- Closes the back of a hip drive's housing on a robot leg, presses the gearhead into its seat, and holds the motor's leads.
- Datum: the gearhead's mounting face and axis. The housing's front half parts from the cap at the axis and is 52 mm high.
- The gearhead is 40 mm square and, behind its flange, full size only from 40 to 48.5 mm behind the datum. The motor, also 40 mm square, ends at 105 mm, but for a round boss on its axis, 20 mm across, that reaches 113 mm.
- Plates with M4 screws 20 mm apart bridge the parting above and below, at 27.5 and 59.5 mm.
- Two 6 mm leads run under the motor, 24.5 mm below the axis, one straight below it and one 13 mm further back, and need a tie past its end. The right leg's drive and cap are turned over, so there the leads run above the motor.
- A knee motor swings round the same axis: stay within 38 mm of it.
- No joint torque passes through. Yearly need: two.

The cap is the rear half of a box, 26 mm deep with 5.75 mm walls, printed in PA12. It covers the stretch from 15.5 to 69.5 mm behind the mounting face, which takes in both pairs of tie plates.

Two M4 set screws press the gearhead forward. They sit 44.5 mm back, 12 mm above and below the axis, because under the cap only that stretch of the gearhead is full square. Their threads are brass inserts in the back wall.

The leads need support 36 mm beyond the box. An arm of 5.75 × 13 mm runs along the motor's back and ends in a bar behind the motor. The bar has a groove for a cable tie and a rib that keeps the leads apart. The box's corners are rounded to 4 mm and lie 35 mm from the axis; the arm lies further in, so the knee motor passes both.

CAD program (FreeCAD, mm):

```python
"""Hip cap.

The gearhead's axis runs along y at x = -62, z = 0. Its mounting face is at y = 45.5 and looks toward +y; the cap's back wall is toward -x.
"""

import FreeCAD as App
import Part
from FreeCAD import Vector

HIP_X = -62
HIP_OUT = 85
LEAD_IN = 0.5
ROOM = 0.5  # across a printed pocket
EDGE = 2  # corner radius of the cable tie's loop
TIE_PITCH = 20
SMALL = dict(nose=15, length=48.5, motor=40, motor_length=56.5, side=40)
ANGLED = dict(outlet=4.5, aside=13)  # low plugs, whose leads run along the motor
CARRIER_Z, CARRIER_Y, CARRIER_TIES = 26, (-24, 30), (-14, 18)
CAP_SCREW_Y, CAP_SCREW_Z = 1, 12  # two set screws press the gearhead onto the floor of the housing's front half
THIGH_OUT = 25.5
HIP_RECESS = 1
CABLE_D = 6
CABLE_TIE = dict(width=4.8, post=12, bar=4, notch=1.5, slot=2)  # and the printed post that it goes round
TIED = {"Pair": (ANGLED["aside"] + CABLE_D, CABLE_D)}  # width and height of the leads in each tie
POST_ARM = 13
HIP_FLANGE_Y = HIP_OUT - THIGH_OUT + HIP_RECESS - SMALL["nose"]
X, Y, Z = Vector(1, 0, 0), Vector(0, 1, 0), Vector(0, 0, 1)


def both(half, middle=0):
    return middle - half, middle + half


def box(xs, ys, zs):
    (x0, x1), (y0, y1), (z0, z1) = sorted(xs), sorted(ys), sorted(zs)
    return Part.makeBox(x1 - x0, y1 - y0, z1 - z0, Vector(x0, y0, z0))


def edges_along_y(solid):
    return [e for e in solid.Edges if e.BoundBox.YLength > 1]


def insert_hole(spot, outward, thread=4, depth=6):
    """A flat-bottomed hole that runs down from its spot."""
    return Part.makeCylinder((thread + 1) / 2, depth, spot, outward * -1)


def gearmotor_room():
    """What half shells leave free round a gearmotor; they part at x = HIP_X. The room for flange and nuts lies ahead of this cap."""
    half, lead = (SMALL["side"] + ROOM) / 2, 2 * LEAD_IN
    room = box(both(half, HIP_X), CARRIER_Y, both(half))
    # lead-ins at the parting
    start = HIP_FLANGE_Y - SMALL["length"] - ROOM
    points = [(0, -half - lead), (-lead, -half), (-lead, half), (0, half + lead), (lead, half), (lead, -half)]
    corners = [Vector(HIP_X + x, start, z) for x, z in points]
    profile = Part.Face(Part.makePolygon(corners + corners[:1]))
    return [room, profile.extrude(Y * (CARRIER_Y[1] - start))]


def ring_round(xs, ys, zs, thick):
    (x0, x1), (z0, z1) = xs, zs
    inside = box(xs, ys, zs)
    inside = inside.makeFillet(EDGE, edges_along_y(inside))
    outside = box((x0 - thick, x1 + thick), ys, (z0 - thick, z1 + thick))
    outside = outside.makeFillet(EDGE + thick, edges_along_y(outside))
    return outside.cut(inside)


# the tie post just behind a motor with rear outlets
behind = SMALL["length"] + SMALL["motor_length"] + ROOM + CABLE_TIE["post"] / 2
post = Vector(HIP_X - ANGLED["aside"] / 2, HIP_FLANGE_Y - behind, -(SMALL["motor"] / 2 + ANGLED["outlet"] - CABLE_D / 2))
back = HIP_X - CARRIER_Z
end = post.y - CABLE_TIE["post"] / 2

cap = box((back, HIP_X), CARRIER_Y, both(CARRIER_Z))
cap = cap.makeFillet(4, [e for e in edges_along_y(cap) if e.CenterOfMass.x < back + 1])
cap = cap.cut(gearmotor_room())

screws = [insert_hole(Vector(HIP_X - TIE_PITCH / 2, y, side * CARRIER_Z), Z * side) for side in (-1, 1) for y in CARRIER_TIES]
screws += [insert_hole(Vector(back, CAP_SCREW_Y, z), X * -1) for z in both(CAP_SCREW_Z)]
cap = cap.cut(screws)

# an arm inside the knee motor's arc ties the hip motor's leads beyond that motor's end
length = (end, end + CABLE_TIE["post"])
bar_z = (post.z, post.z + CABLE_TIE["bar"])
width, height = TIED["Pair"]
arm = box((back, HIP_X - (SMALL["motor"] + ROOM) / 2), (end, CARRIER_Y[0]), (post.z, post.z + POST_ARM))
foot = box((back, post.x), length, bar_z)

# a bar with the way for a cable tie round it; the leads lie below it and run along y
bar = box(both(width / 2 + CABLE_TIE["notch"], post.x), length, bar_z)
# a rib keeps them apart
rib = box(both((ANGLED["aside"] - CABLE_D - ROOM) / 2, post.x), length, (post.z - CABLE_D + 1, post.z))
cap = cap.fuse([arm, foot, bar, rib]).removeSplitter()

tie_way = ring_round(both(width / 2, post.x), both((CABLE_TIE["width"] + ROOM) / 2, post.y),
                     (post.z - height, post.z + CABLE_TIE["bar"]), CABLE_TIE["slot"])
result = cap.cut(tie_way).removeSplitter()
Part.show(result)
```
